Design the wheel that drives a rubber track from a shaft 130 mm above the ground. The track is 32 mm thick from ground to inner face, its 60 mm pitch is measured 7 mm outside that face, and each link gap has a pocket 21 mm wide, 28 long and 12 deep between two rows of horns that leave 22 mm. The shaft is 25 mm with an 8 x 7 x 40 mm key, has a 35 mm collar 20 mm inboard of the track's middle and a plain seat 43 mm long from there, and ends in an M20 thread with a 68 mm washer. Peak torque is 130 N m, at which the track's two runs together pull the wheel with 3,300 N, in mud and grit; 400 a year.

Shaft height less track thickness gives a rim radius of 98 mm and a pitch radius of 105 mm, which is 11 teeth at 60 mm pitch. Rim and teeth are 18 mm wide, to run between the horns and inside the pockets. The tips reach 109 mm, 1 mm short of the pocket's floor. The pocket's length limits the teeth's thickness: with a root of 32 mm each would measure 29 mm round the wheel at the rim, 33 mm with its root radii, against the pocket's 28 mm, and the track couldn't seat on the rim. TOOTH_ROOT is therefore 22 mm, which makes 25.4 mm at the rim, radii included, and leaves 2.6 mm of play.

The hub is 45 mm long, 2 mm more than the shaft's seat, so the washer clamps the hub and not the shaft. The key presses with 130,000 / 12.5 = 10.4 kN on 32 x 3 mm, or 108 MPa, which ductile iron carries.

Sand casting forms hub, 8 mm web, rim and teeth in one piece, and 400 a year repay a pattern. It asks for 2 degrees of draft from a middle parting line and 4 mm radii on the teeth. Rubber runs well on cast teeth, so only the hub is machined: faced, bored and broached. Five windows save weight.

The part in CadQuery (millimetres):

```python
"""Sprocket. z is the shaft's axis and points outboard; z = 0 is the track's middle."""

import math
import cadquery as cq

LEAD_IN = 0.5
TEETH = 11
PATH_R = 98
RIM_W = 18
WINDOWS = 5
DRAFT = 2
SHAFT_D = 25
SPROCKET_HUB, SPROCKET_HUB_D = (-20, 25), 54
KEY_W = 8
KEYWAY_TO = 15.8
TOOTH_R, TOOTH_ROOT, TOOTH_TIP, SPROCKET_RIM_R, SPROCKET_WEB = 109, 22, 13, 87, 8  # the root and its radii fit the track's 28 mm pocket
SPROCKET_WINDOW = (50, 38)
SPROCKET_WINDOW_R = 58


def half_section(points, rounds=()):
    """A profile of (r, z) corners to revolve about z; rounds are (corner's index, radius)."""
    section = cq.Sketch().polygon([*points, points[0]])
    for index, radius in rounds:
        corner = cq.selectors.NearestToPointSelector((*points[index], 0))
        section = section.vertices(corner).fillet(radius).reset()
    return cq.Workplane("XZ").placeSketch(section)


def sprocket_casting(stock=0):
    """The sprocket as cast, a tooth toward +y, with that much stock on the hub's faces."""
    slope, web, rim = math.tan(math.radians(DRAFT)), SPROCKET_WEB / 2, RIM_W / 2
    hub, low, high = SPROCKET_HUB_D / 2, SPROCKET_HUB[0] - stock, SPROCKET_HUB[1] + stock
    tooth = [(TOOTH_ROOT / 2, PATH_R - 3), (TOOTH_TIP / 2, TOOTH_R), (-TOOTH_TIP / 2, TOOTH_R), (-TOOTH_ROOT / 2, PATH_R - 3)]
    outline = (
        cq.Sketch()
        .push([cq.Location((0, 0, 0), (0, 0, 1), 90)])
        .circle(PATH_R)  # its seam lies inside a tooth, out of the fillets' way
        .reset()
        .push([cq.Location((0, 0, 0), (0, 0, 1), 360 * i / TEETH) for i in range(TEETH)])
        .polygon([*tooth, tooth[0]])
        .reset()
        .clean()
        .vertices()
        .fillet(4)
        .reset()
    )
    windows = (
        cq.Workplane("XY")
        .polarArray(SPROCKET_WINDOW_R, 90, 360, WINDOWS)
        .slot2D(*SPROCKET_WINDOW, 90)
        .extrude(rim, taper=-DRAFT)
    )
    dish = [(0, web), (SPROCKET_RIM_R - 1, web), (SPROCKET_RIM_R + 1, rim + 4), (0, rim + 4)]
    boss = [(0, high), (hub - slope * stock, high), (hub + slope * (SPROCKET_HUB[1] - web), web), (hub + 8, web), (hub + 8, -web),
            (hub - slope * (SPROCKET_HUB[0] + web), -web), (hub - slope * stock, low), (0, low)]
    return (
        cq.Workplane("XY")
        .placeSketch(outline)
        .extrude(rim, taper=DRAFT)
        .cut(windows)
        .cut(half_section(dish, [(1, 3)]).revolve(360, (0, 0, 0), (0, 1, 0)))
        .mirror("XY", union=True)
        .union(half_section(boss, [(2, 4), (5, 4)]).revolve(360, (0, 0, 0), (0, 1, 0)))
    )


r, (low, high) = SHAFT_D / 2, SPROCKET_HUB
bore = half_section([(0, low), (r + LEAD_IN, low), (r, low + LEAD_IN), (r, high - LEAD_IN), (r + LEAD_IN, high), (0, high)])
sprocket = (
    sprocket_casting()
    .cut(bore.revolve(360, (0, 0, 0), (0, 1, 0)))
    .cut(cq.Workplane("XY").box(KEY_W, KEYWAY_TO, 3 * high, centered=(True, False, True)))
)

result = sprocket
```
